- Job: close the top of a U-shaped drive cage, keep its walls apart at the right width, and hold the top of the circuit board behind it.
- Datum: cage middle, cage mouth, tray underside.
- Cage: 78 mm wide outside, 1 mm walls up to 78 mm, 133 mm long. Rivet holes in both walls 28 and 84 mm back, 74 mm high.
- Posts stand against the outside of both walls for the first 20 mm.
- Drive shields press upward with light spring fingers at 79 mm.
- Board: front face 134 mm back. M3 thumb screws come from behind, 31 mm each side of the middle, 73.5 mm high.
- A drive being plugged in pushes the board back with 50 N, at a socket 4.8 mm left of the middle as seen from the mouth. The top drive's socket is 74.5 mm high.
- Nothing above 82 mm.
- Two per tray: 4,000 a year.

Punched and bent from 1 mm galvanised steel, the lid needs no tool of its own. Its top lies from 79 to 80 mm, where the shields' fingers touch it. Side flanges reach down outside the cage walls to 69 mm and are riveted there, which fixes the cage's width. They begin 21 mm back, clear of the posts.

Two tabs, 9 mm wide, are bent down at the rear with their back faces at 134 mm. The board rests on them. A 1 mm sheet holds too little M3 thread, so each hole is drawn into a collar 1.1 mm high, and the thread runs through 2.1 mm.

The worst push is at the top drive, close to the screws. It comes 4.8 mm off the middle, so the nearer tab takes 50 x (31 + 4.8)/62 = 29 N. With 6 mm to the bend, the stress there is 29 x 6/(9 x 1²/6) = 116 MPa, below yield.

There are also three round holes on the middle line, one of 14.5 mm and two of 5 mm.

The part in CadQuery (millimetres):

```python
"""Cage lid."""

import cadquery as cq

T = 1  # sheet, and the inside radius of its bends
HEIGHT = 80
SIDES = (-1, 1)
COLLAR = 1.1  # height of a tapped collar
CAGE_W = 78
CAGE_L = 133
LID_HOLES = [(27.5, 14.5), (46, 5), (119, 5)]  # y, diameter
LID_RIVETS, LID_RIVET_Z = (28, 84), 74
POST_L = 20
THUMB_X, THUMB_Z = 31, 73.5  # the backplane's screws
BACKPLANE_Y = CAGE_L + T


def block(xs, ys, zs):
    size = [b - a for a, b in (xs, ys, zs)]
    return cq.Workplane("XY", origin=(xs[0], ys[0], zs[0])).box(*size, centered=False)


x, flat = CAGE_W / 2 + T, CAGE_W / 2 - T
lid = block((-flat, flat), (0, CAGE_L - T), (HEIGHT - T, HEIGHT))

# the side flanges, bent down from the top
ys = (POST_L + 1, CAGE_L - 6)
inside = block((-x + T, x - T), ys, (69, HEIGHT - T)).edges("|Y and >Z").fillet(T)
flanges = block((-x, x), ys, (69, HEIGHT)).edges("|Y and >Z").fillet(2 * T).cut(inside)
lid = lid.union(flanges)

# the tabs for the backplane's screws
for s in SIDES:
    xs = (s * THUMB_X - 4.5, s * THUMB_X + 4.5)
    inside = (
        block(xs, (CAGE_L - 4, CAGE_L), (69, HEIGHT - T))
        .edges("|X and >Y and >Z")
        .fillet(T)
    )
    tab = (
        block(xs, (CAGE_L - 4, BACKPLANE_Y), (69, HEIGHT))
        .edges("|X and >Y and >Z")
        .fillet(2 * T)
        .cut(inside)
    )
    lid = lid.union(tab)

for y, d in LID_HOLES:
    lid = lid.cut(cq.Workplane("XY", origin=(0, y, HEIGHT)).circle(d / 2).extrude(-2 * T))

rivets = (
    cq.Workplane("YZ")
    .pushPoints([(y, LID_RIVET_Z) for y in LID_RIVETS])
    .circle(3.2 / 2)
    .extrude(x, both=True)
)
lid = lid.cut(rivets)

# Drawn toward the far side of the sheet, and tapped M3.
thumbs = [(s * THUMB_X, THUMB_Z) for s in SIDES]
collars = (
    cq.Workplane("XZ", origin=(0, BACKPLANE_Y - T, 0))
    .pushPoints(thumbs)
    .circle((3 + T) / 2)
    .extrude(COLLAR)
)
taps = (
    cq.Workplane("XZ", origin=(0, BACKPLANE_Y, 0))
    .pushPoints(thumbs)
    .circle(3 / 2)
    .extrude(T + COLLAR)
)
lid = lid.union(collars).cut(taps)

result = lid
```
